- Where: in the hip and knee joints of a powered leg, between a bearing and the link that is bolted to the joint's hub.
- Job: the link's screws must clamp the bearing's inner ring through this part.
- Datum: the hub's end face, on which the link seats.
- Hub: 70.01 mm across.
- Inner ring: 70 to 77.9 mm across, its face 5 mm behind the datum. The outer ring begins at 78 mm and does not turn with the hub.
- Shims of about 0.2 mm, in steps of 0.01, may be added on assembly.
- Around it: a fixed bore of 80 mm.
- Clamping: six M5 screws, up to 10 kN each.
- 400 a year.

Bearing width and hub length both vary by hundredths, so no fixed length would always clamp the ring and still let the link seat on the hub. I make the collar 4.8 mm long and leave 0.2 mm for a shim. The shim is picked so that the collar ends 0.01 to 0.02 mm proud of the hub; the screws press that out, and the ring is tight.

The bore is 70.2 mm, an easy slip over the hub, since the collar only passes on axial force. The outside is 76 mm: it stays on the inner ring, and clears the fixed bore by 2 mm all round.

The ring area is π/4 × (76² − 70.2²) = 666 mm². Even if all 60 kN went through it, the stress would be 90 MPa, so 6061 is strong enough and light. It is turned from tube, which leaves little to bore out, and anodised.

The part in CadQuery (millimetres):

```python
"""Hub collar. Clamps the roller ring's inner race when the link is screwed on; its shim is chosen so that it stands 0.01 to 0.02 proud of the hub. The hub's end face is at z = -2, and the bearing lies toward +z, its face at z = 3."""

import cadquery as cq

LINK_Z = -2
ROLLER_BORE = 70
ROLLER_Z = 3
SHIM_T = 0.2

collar = (
    cq.Workplane("XY", origin=(0, 0, LINK_Z))
    .circle(38)
    .circle(ROLLER_BORE / 2 + 0.1)
    .extrude(ROLLER_Z - SHIM_T - LINK_Z)
)

result = collar
```
